- Identifies one section of a switchgear line-up, on the outside of its narrow cable door.
- Datum: middle of the plate, on the door's front face and midway across the door.
- The door is 93 mm wide, and its long edges are rounded at 4.5 mm radius. The plate should use the width but lie flat.
- The door has two 3.1 mm fixing holes, 36 mm left and right of the middle.
- At full opening, 107 degrees, the door's hinge side passes close to the frame's rounded edge. Nothing there may stand more than 0.9 mm off the door's face, fasteners included.
- No load beyond handling and wiping; indoor.
- It stays readable and in place for the life of the cabinet.
- Yearly need: 2,000.

Thickness is what this plate turns on. The frame's edge allows 0.9 mm in front of the door, so I take 0.8 mm aluminium; a 1 mm plate would strike before the door reached its stop.

Two 3 mm countersunk rivets hold the plate. They must obey the same limit, and the one on the hinge side lies right where the frame passes. Both holes are therefore countersunk at 90 degrees to 4.1 mm. The countersink is 0.5 mm deep and leaves 0.3 mm of plate under the head, which finishes flush.

The outline is 84 x 52 mm. The door's flat is 93 - 2 x 4.5 = 84 mm wide, so the plate fills it without riding up on the bends. Its corners have a 2 mm radius.

At 2,000 a year a plain outline is laser-cut from sheet without a die. The countersinks are drilled afterwards and the plate is painted, at most 0.03 mm thick on each face. That makes 0.8 + 2 x 0.03 = 0.86 mm; a powder coat of 0.06 mm a face would make 0.92 mm and break the limit. 5052 aluminium doesn't rust at cut edges or scratches.

A blank plate would identify nothing. Before it is fitted, the section's name is therefore engraved through the paint, 0.1 mm deep into the aluminium and in letters at least 10 mm high; wiping can't remove it, and it adds nothing to the thickness. The model shows "SEC 1" as an example, and each plate gets its own section's name. A 1.5 mm cutter makes its letters 10 + 1.5 = 11.5 mm high. The name is 46 + 1.5 = 47.5 mm long and lies between the rivets' heads, which leave 72 - 4.1 = 67.9 mm.

The model, in OpenSCAD:

```openscad
// Nameplate.

$fn = 96;

NAMEPLATE = [84, 52];
NAMEPLATE_T = 0.8;
NAMEPLATE_RIVETS = [-36, 36];
RIVET_HOLE = 3.1;
RIVET_HEAD = 4.1;
LABEL_R = 2;
// SEC 1 as an example: the points that the cutter runs through in each letter
NAME = [
    [[6, 10], [0, 10], [0, 5], [6, 5], [6, 0], [0, 0]],
    [[6, 10], [0, 10], [0, 5], [5, 5], [0, 5], [0, 0], [6, 0]],
    [[6, 10], [0, 10], [0, 0], [6, 0]],
    [],
    [[1, 8], [3, 10], [3, 0], [0, 0], [6, 0]]
];
LETTER = [6, 10];
LETTER_PITCH = 10;
CUTTER = 1.5;
NAME_DEPTH = 0.1;

eps = 0.01;

module rounded_rectangle(size, r) {
    offset(r = r)
        square([size[0] - 2 * r, size[1] - 2 * r], center = true);
}

// The section's name, centred on the plate
module lettering() {
    translate([-((len(NAME) - 1) * LETTER_PITCH + LETTER[0]) / 2, -LETTER[1] / 2])
        for (n = [0 : len(NAME) - 1])
            for (k = [0 : 1 : len(NAME[n]) - 2])
                hull()
                    for (point = [NAME[n][k], NAME[n][k + 1]])
                        translate([n * LETTER_PITCH + point[0], point[1]])
                            circle(d = CUTTER);
}

// Through hole with a 90 degree countersink, its head at z = 0
module countersink_hole(hole, head, depth) {
    rotate_extrude()
        polygon([
            [0, -depth - eps],
            [hole / 2, -depth - eps],
            [hole / 2, -(head - hole) / 2],
            [head / 2 + eps, eps],
            [0, eps]
        ]);
}

difference() {
    linear_extrude(height = NAMEPLATE_T)
        rounded_rectangle(NAMEPLATE, LABEL_R);
    // The section's name, engraved after painting
    translate([0, 0, NAMEPLATE_T - NAME_DEPTH])
        linear_extrude(height = NAME_DEPTH + eps)
            lettering();
    for (x = NAMEPLATE_RIVETS)
        translate([x, 0, NAMEPLATE_T])
            countersink_hole(RIVET_HOLE, RIVET_HEAD, NAMEPLATE_T);
}
```
